Part: the slide that feeds foam discs, 41 × 5 mm with a 14 mm hole, from a stack into a toy's launcher. Origin: stack axis on the channel floor; y rearward, z up. Stroke: 18 mm forward, one disc each.

- Guide: ABS hooks at x −17.7 and 7.7, from y −21.8 to 12.3, leaving z −1.6 to −3.6. A slot 3.4 mm wide at x 0 opens the floor.
- Cam: 25 mm disc, 9 mm off-centre, turning about (−5, 6), at z −5.3 to −8.3. It pushes forward; at rest its front is at y 2.5.
- Return spring: hooks on at x 21, y −22.8, z −6, and pulls rearward with up to 2.3 N.
- Switch: plunger at x 14.5, z −10.6, pressed at rest by a face at y −19.5.

A jam can bring 11 N from the cam at mid-stroke, and more toward the ends, where the cam's lever shrinks. The next disc drops during the stroke; the slide must return beneath it. 100,000 a year.

Five jobs meet in this slide, and moulding makes them one piece. Acetal slides on the ABS guide with a friction of about 0.2.

The blade is 25 mm wide, 1.6 mm thick and 57 mm long. At full stroke its tail is at y 12.5, so it still fills the hooks. The spring pulls 26 mm beside and 3.4 mm below the blade's middle, but over 34 mm of guide it would bind only above a friction of 34 / (2 × (26 + 3.4)) = 0.58.

A finger 3 mm wide and 3 mm high starts at y 22, just behind the disc. It is lower than one disc, so it moves only the lowest. Its back is a ramp that slips under the next disc on the way home.

A flat wall 21 mm wide hangs down before the cam, whose contact wanders 9 mm to each side. An arm reaches out to the spring, where a lip keeps the hook on, and a lug beside it presses the switch.

CAD program (build123d, mm):

```python
"""Pusher. Its finger pushes the lowest disc, and slips back under the next on its ramp. Its arm takes the spring's hook behind a lip, and a lug works the home switch."""

import math
from build123d import *

WALL = 1.6
RIB_DRAFT = 0.6
PLAY = 0.2  # between mouldings
HUB_Z = 10.4
CAM_AT = (-5, 6)
CAM = 25
CAM_THROW = 9
FEED_Z = -18.7
BLADE_HALF, BLADE_WALL, BLADE_FRONT, BLADE_BACK, FINGER_Y, FINGER_WIDTH, FINGER_HIGH = 12.5, 1.6, -26.5, 30.5, 22, 3, 3
ARM_Y, ARM_WIDTH, ARM_CRANK_X = -24, 4.5, 11
SPRING_POST = 2.4
RETURN_SPRING_X = 21
RETURN_SPRING_Z = -6
HOME_AT = (14.5, -11.5)
HOME_Z = -9.1
HOME_BODY = (10, 10.5, 3)
HOME_LUG = 4


def tan(degrees):
    return math.tan(math.radians(degrees))


def oblong(x0, x1, y0, y1):
    return (x0, y0), (x1, y0), (x1, y1), (x0, y1)


def grown(points, by):
    """The outline with every side moved outward."""
    turn = math.copysign(1, sum(a[0] * b[1] - a[1] * b[0] for a, b in zip(points, (*points[1:], points[0]))))
    sides = [(Vector(b) - Vector(a)).normalized().cross(Vector(0, 0, turn)) for a, b in zip(points, (*points[1:], points[0]))]
    moved = [Vector(p) + (a + b) * (by / (1 + a.dot(b))) for p, a, b in zip(points, (sides[-1], *sides), sides)]
    return tuple((p.X, p.Y) for p in moved)


def prism(points, start, end, draft=RIB_DRAFT):
    """The outline at Z = start, drawn to Z = end; it narrows on the way by its draft."""
    far = grown(points, -abs(end - start) * tan(draft))
    return Solid.make_loft([Wire.make_polygon([(x, y, z) for x, y in ring]) for ring, z in ((points, start), (far, end))], ruled=True)


BLADE_TOP = -WALL - PLAY
BLADE_UNDER = BLADE_TOP - BLADE_WALL
FOLLOWER_Y = CAM_AT[1] + CAM_THROW - CAM / 2

x0, x1, arm, root = CAM_AT[0] - BLADE_HALF, CAM_AT[0] + BLADE_HALF, RETURN_SPRING_X + 2.5, BLADE_FRONT + ARM_WIDTH
crank = ((ARM_CRANK_X + 2, BLADE_FRONT), (ARM_CRANK_X + 2 + ARM_Y - BLADE_FRONT, ARM_Y), (arm, ARM_Y), (arm, ARM_Y + ARM_WIDTH), (ARM_CRANK_X + 1, ARM_Y + ARM_WIDTH), (ARM_CRANK_X - 1.5, root))
with BuildPart() as pusher:
    add(prism(((x0, BLADE_FRONT), *crank, (x1, root), (x1, BLADE_BACK), (x0, BLADE_BACK)), BLADE_UNDER, BLADE_TOP, 1))
    add(prism(oblong(HOME_AT[0] - HOME_LUG / 2, HOME_AT[0] + HOME_LUG / 2, ARM_Y + ARM_WIDTH - 2.2, ARM_Y + ARM_WIDTH), BLADE_UNDER, HOME_Z - HOME_BODY[2]))
    with BuildSketch(Plane.YZ):
        Polygon((FINGER_Y - 0.1, BLADE_TOP), (BLADE_BACK - 0.2, BLADE_TOP), (BLADE_BACK - 0.3, -0.3), (FINGER_Y + 0.8, FINGER_HIGH), (FINGER_Y, FINGER_HIGH), align=None)
    extrude(amount=FINGER_WIDTH / 2, both=True)
    add(prism(oblong(x0 + 2, x1 - 2, FOLLOWER_Y - 2.1, FOLLOWER_Y), BLADE_UNDER, FEED_Z + HUB_Z, 0.5))
    sides, foot = (RETURN_SPRING_X - 0.9, RETURN_SPRING_X + 0.9), RETURN_SPRING_Z - 2.4
    add(prism(oblong(*sides, ARM_Y, ARM_Y + SPRING_POST), BLADE_UNDER, foot + 1.2, 0))
    add(prism(oblong(*sides, ARM_Y - 1.2, ARM_Y + SPRING_POST), foot + 1.2, foot, 1))

result = pusher.part
```
